A soccer robot has a thin clear skirt round its drive bay. This part ties the skirt to one of the standoffs that hold the two decks apart.

- Standoff: hexagonal, 5.5 mm across flats, 60 mm long between the decks, its axis 98 mm from the robot's centre and one flat facing straight outward. It is already screwed to the lower deck when this part goes on, from above.
- Skirt: 1 mm thick, inside radius 107 mm, with two 2.6 mm holes on the standoff's bearing, 17 and 43 mm above the lower deck.
- The part must not turn on the standoff, nor hold the decks apart.
- Other robots ram the skirt.
- Indoor use; 12 a year.

The standoff already carries the decks, so this part only has to stand on it and give the skirt's screws something to bite. I print it in PLA, lying on its outer face, so the layers run along the bar.

Two hexagon eyes, 5.8 mm across flats and 3 mm thick, slide over the standoff from above and stop the part turning. Between them the back is cut away, which leaves a bar 5.7 mm thick. The part is 59.55 mm high, so it never props the decks.

The outer face is flat, 9 mm wide and 106.9 mm from the robot's centre. The skirt curves away by 0.1 mm over that half-width, so the face's edges just meet it. Two 1.7 mm pilots take 2.2 x 6.5 tapping screws. These go 5.4 mm into the bar and stop short of the standoff.

CAD program (CadQuery, mm):

```python
"""Skirt post. A bar whose two hexagon eyes slide over a deck standoff; the origin is on the standoff's axis, at the top of the lower deck, and x points outward."""

import math
import cadquery as cq

TAP22_PILOT = 1.7
HEX_EYE = 5.8
DECK_R = 107
BAY_H = 60
POST_CIRCLE_R = 98
SKIRT_SCREW_Z = (-13, 13)  # from the middle of the bay
POST_W, POST_BACK, POST_EYE_H, POST_PLAY = 9, 4.4, 3, 0.45

face, height = DECK_R - POST_CIRCLE_R - 0.1, BAY_H - POST_PLAY

post = (
    cq.Workplane("XY")
    .box(POST_BACK + face, POST_W, height, centered=(False, True, False))
    .translate((-POST_BACK, 0, 0))
    .edges("|Z and <X")
    .fillet(3.5)
)
eye = (
    cq.Workplane("XY")
    .transformed(rotate=(0, 0, 30))
    .polygon(6, HEX_EYE / math.cos(math.radians(30)))
    .extrude(height)
)
gap = (
    cq.Workplane("XY")
    .box(10, POST_W, height - 2 * POST_EYE_H, centered=(False, True, False))
    .translate((HEX_EYE / 2 + 0.3 - 10, 0, POST_EYE_H))
)
screws = (
    cq.Workplane("YZ")
    .pushPoints([(0, BAY_H / 2 + z) for z in SKIRT_SCREW_Z])
    .circle(TAP22_PILOT / 2)
    .extrude(2 * face)
)

result = post.cut(eye).cut(gap).cut(screws)
```
